- Joins two parallel chassis rails that carry the moving body of a 5 m animated figure on four splayed legs.
- The rails are steel box, 40 mm wide and 80 mm high, with 6 mm outside corners. Their inner faces are 210 mm apart, and they lie at the same height.
- One tie sits in line with the two hind legs, the other 100 mm behind the fore legs. The legs are fixed to the rails' outer faces.
- Worst load: a hind leg brings in about 930 N·m, which bends the tie in the vertical plane across the figure.
- The joint is permanent and never opened.
- Outdoors, under a soft cover.
- 40 a year.

The splayed legs try to roll the rails outward, and the tie stops them by bending in its upright plane. Height therefore matters most. A box 40 wide, 80 high and 3 mm thick has a section modulus of about 13.5 cm³, so 930 N·m gives under 70 MPa. Mild steel S235 is enough.

The 80 mm height also matches the rails, so a weld can run up nearly the whole of each side wall and the rails' faces are held over almost their full height. These side welds are not enough alone: 68 mm high and with a throat of 3 mm, the two have a modulus of only 4.6 cm³ and would bear about 200 MPa. So the weld must run right round. The tie's upper and lower walls end over the rails' rounded corners, where the gap widens from 1 to 6 mm; it is filled with weld across the whole width, which also keeps water out of the tube. A flat plate on edge would be as stiff upright, but it would do little against twisting.

The piece is a plain length of 210 mm, sawn square at both ends. It has no holes or notches: the rails are straight and parallel, and the welds do all the fastening. It is painted once the frame is welded.

The model, in OpenSCAD:

```openscad
// Chassis tie.

$fn = 96;

HEAVY = [40, 80, 3, 4];
RAIL_X = 125;
section = HEAVY;
long = 2 * RAIL_X - HEAVY[0];

wide = section[0];
high = section[1];
wall = section[2];
corner = section[3];

module rectangle_rounded(x, y, r) {
    offset(r = r)
        square([x - 2 * r, y - 2 * r], center = true);
}

module tube() {
    linear_extrude(height = long)
        difference() {
            rectangle_rounded(wide, high, corner);
            rectangle_rounded(wide - 2 * wall, high - 2 * wall, corner - wall);
        }
}

tube();
```
